Under each corner of a 39 kg robot cart, something must join a swivel castor to the frame. Two 50 mm square aluminium tubes with 3 mm walls meet there at a right angle, their undersides level. The castor's plate is 3 mm thick and 100 x 85 mm, with 9 mm holes at 80 x 60 mm; its centre lies 65 mm from the cart's end face and 40 mm from its side face, the long way along the cart. With one castor off the floor, a corner carries about 190 N. At one corner the frame's earth wire, with an M4 ring terminal, is attached from above, 85 mm from the end face and 67 mm from the side face. The part itself may not stand out past the cart's faces. Eight are needed a year.

Three of the castor's four screws come up under the tubes, where no nut can be reached. The pad therefore has to hold the threads itself.

It is 10 mm 6061-T6 plate, cut by laser, drilled and tapped, and welded to both tubes. An M8 x 12 screw through the 3 mm castor plate then engages 9 mm and stops 1 mm short of the tube above. The 130 x 80 mm outline is centred on the castor, so it ends flush with both outer faces of the cart, and it bridges the angle between the tubes. Its corners have 2 mm radii.

At the earthed corner the M4 thread lies in that open angle, where a screwdriver reaches it from above. Only one corner needs it, but every pad has it, so that all are alike.

CAD program (build123d, mm):

```python
"""Castor pad, centred on the castor, with its underside at z = 0.

At the earthed corner +x points to the cart's end face and +y to its side face.
"""

from typing import NamedTuple
from build123d import *

PITCH = {3: 0.5, 4: 0.7, 5: 0.8, 6: 1, 8: 1.25}  # ISO metric coarse
CORE = {3: 2.5, 4: 3.3, 5: 4.2, 6: 5, 8: 6.8}
CASTOR_HOLES = (80, 60)
PAD_L, PAD_W, PAD_T = 130, 80, 10  # length and width are twice the castor's distance from the cart's end and side faces
EARTH_AT = (-20, -27)  # in every pad, used at one corner
HIGH = (Align.CENTER, Align.CENTER, Align.MAX)
Z = Vector(0, 0, 1)


def grid(across, along):
    return [(u * across / 2, v * along / 2) for u in (-1, 1) for v in (-1, 1)]


class Holes(NamedTuple):
    """One line of a hole table."""

    spots: list
    along: Vector
    d: float
    depth: float
    blind: bool = False
    thread: float = 0
    thread_depth: float = 0
    pitch: float = 0
    sink: float = 0
    fit: str = ""  # "ream" or "bore" for H7, "flat" for a counterbore


def tapped(spots, along, m, depth, blind=False):
    return Holes(spots, along, CORE[m], depth + blind * 2.5 * PITCH[m], blind, m, depth, PITCH[m])


def cut_holes(table):
    for row in table:
        with Locations(*[Plane(spot, z_dir=-row.along) for spot in row.spots]):
            if row.depth:
                Cylinder(row.d / 2, row.depth, align=HIGH, mode=Mode.SUBTRACT)
            if row.thread:
                Cylinder(row.thread / 2, row.thread_depth, align=HIGH, mode=Mode.SUBTRACT)
            if row.sink:
                Cone(0, row.sink / 2, row.sink / 2, align=HIGH, mode=Mode.SUBTRACT)
            if row.blind:  # the drill's point
                with Locations((0, 0, -row.depth)):
                    Cone(0, row.d / 2, 0.3 * row.d, align=HIGH, mode=Mode.SUBTRACT)


PAD_HOLES = [tapped([(x, y, PAD_T) for x, y in grid(*CASTOR_HOLES)], -Z, 8, PAD_T), tapped([(*EARTH_AT, PAD_T)], -Z, 4, PAD_T)]

with BuildPart() as pad:
    with BuildSketch():
        RectangleRounded(PAD_L, PAD_W, 2)
    extrude(amount=PAD_T)
    cut_holes(PAD_HOLES)

result = pad.part
```
